The inner half of a water cannon's joint carries 1,200 L/min, at up to 16 bar, between two pipes that turn against each other. From its first end it runs in a 69 mm seal bore (0 to 9 mm), a 70 mm ball bearing (18 to 28), a keyed 70 mm worm wheel hub (28 to 57), a 70 mm roller bearing (57 to 70) and a 78.4 mm housing bore that ends at 76 mm. The second pipe's ring begins at 89 mm; it is 8 mm thick, with a 69 mm bore and eight M6 threads on a 110 mm circle. Water pushes the spindle outward with 6.0 kN and the wheel turns it with up to 110 N m; it is wet all its life, and 60 are made a year.

It is turned from 304 hollow bar, since water touches it inside and out, and then milled and drilled.

The bore is 58 mm, where 20 L/s flows at 7.6 m/s. That leaves a 6 mm wall under the bearings, and 2 mm below the 4 mm deep keyway. A circlip groove ahead of the ball bearing holds the stack against the thrust: 6,000 N over the 883 mm² left there is 6.8 MPa.

O-ring grooves at both ends keep the water in, and one on the 78 mm shoulder keeps spray out. The end spigot centres the second pipe's ring.

The 126 mm flange runs 1 mm from the housing, so its eight screw heads are sunk 6.5 mm deep to pass.

The model, in CadQuery:

```python
"""Spindle. One end turns in the first pipe's seal bore; the other is a spigot that centres the second pipe's ring, and seals there."""

import cadquery as cq

LEAD_IN = 0.5
CLEAR = {3: 3.4, 4: 4.5, 5: 5.5, 6: 6.6, 8: 9.0, 10: 11.0, 12: 13.5, 20: 21.0}  # ISO 273 medium, but fine for M20
KEY_W, KEY_H, KEY_SUNK = 8, 7, 4  # DIN 6885 A

SWIVEL_L = 76
CHAMBER_L = 57
WATER_D = 58
SWIVEL_BEARING, SWIVEL_BEARING_Z = (70, 90, 10), 18  # 61814-2RS
ROLLER_BEARING = (70, 100, 13)
SEAL_D, SEAL_L, SEAL_RING, SEAL_GAP = 69, 9, (64, 3), 0.15
SHOULDER_D = 78
DUST_RING = (75, 2)
DUST_Z = 73
SPINDLE_FLANGE, SPINDLE_GAP = (126, 12), 1
SPINDLE_BOLTS = (55, 22.5, 360, 8)  # radius, start angle, angle, count
SPINDLE_END = SWIVEL_L + SPINDLE_GAP + SPINDLE_FLANGE[1]
RING_T = 8
WORM_Z = 43


def half_section(*corners):
    """The outline of a turned piece from corners (r, z); a third number chamfers that corner."""
    points = []
    for before, corner, after in zip(corners[-1:] + corners[:-1], corners, corners[1:] + corners[:1]):
        here = cq.Vector(*corner[:2])
        cuts = [here + (cq.Vector(*other[:2]) - here).normalized() * corner[2] for other in (before, after)] if len(corner) > 2 else [here]
        points += [(p.x, p.y) for p in cuts]
    return cq.Workplane("XZ").polyline(points).close()


def key_seat(z, shaft):
    """The floor of a shaft's keyway, on +x."""
    return cq.Plane(origin=(shaft / 2 - KEY_SUNK, 0, z), xDir=(0, 0, 1), normal=(1, 0, 0))


CIRCLIPS = {25: (23.9, 1.3, 1.2, 3, 4.4, 2, 4.2), 30: (28.6, 1.6, 1.5, 3.5, 5, 2, 4.2), 70: (67, 2.65, 2.5, 6.6, 8.1, 3, 8.7)}


def circlip_groove(shaft, z, way):
    """Corners of the groove that starts at z and runs the given way along the shaft."""
    d, width = CIRCLIPS[shaft][:2]
    return [(shaft / 2, z), (d / 2, z), (d / 2, z + way * width), (shaft / 2, z + way * width)]


SWIVEL_FLOOR = CHAMBER_L + ROLLER_BEARING[2]
SEAL_Z, SPINDLE_KEY, HEAD_SUNK = 4.5, 25, (10.5, 6.5)
SPIGOT_SEAL_Z = SPINDLE_END + RING_T / 2


def ring_groove(r, ring, z):
    """Corners of an O-ring's groove in a shaft of radius r."""
    half = ring[1] * 2 / 3
    return [(r, z - half), (ring[0] / 2, z - half), (ring[0] / 2, z + half), (r, z + half)]


r, land, shoulder, flange = SWIVEL_BEARING[0] / 2, SEAL_D / 2 - SEAL_GAP, SHOULDER_D / 2, SPINDLE_FLANGE[0] / 2
back, spigot, tip = SWIVEL_L + SPINDLE_GAP, SEAL_D / 2 - 0.05, SPINDLE_END + RING_T

spindle = half_section(
    (WATER_D / 2, 0, 1), (land, 0, LEAD_IN), *ring_groove(land, SEAL_RING, SEAL_Z), (land, SEAL_L), (r, SEAL_L + 2),
    *circlip_groove(70, SWIVEL_BEARING_Z, -1)[::-1], (r, SWIVEL_FLOOR), (shoulder, SWIVEL_FLOOR),
    *ring_groove(shoulder, DUST_RING, DUST_Z), (shoulder, back), (flange, back, LEAD_IN), (flange, SPINDLE_END, LEAD_IN),
    (spigot, SPINDLE_END), *ring_groove(spigot, SEAL_RING, SPIGOT_SEAL_Z), (spigot, tip, LEAD_IN), (WATER_D / 2, tip, 1),
).revolve(360, (0, 0, 0), (0, 1, 0))

keyway = cq.Workplane(key_seat(WORM_Z, 2 * r)).slot2D(SPINDLE_KEY, KEY_W).extrude(KEY_H)
spindle = spindle.cut(keyway)

underneath = cq.Workplane(cq.Plane(origin=(0, 0, back), xDir=(1, 0, 0), normal=(0, 0, -1)))
spindle = (
    spindle.copyWorkplane(underneath)
    .polarArray(*SPINDLE_BOLTS)
    .cboreHole(CLEAR[6], *HEAD_SUNK, depth=SPINDLE_FLANGE[1])
)

result = spindle
```
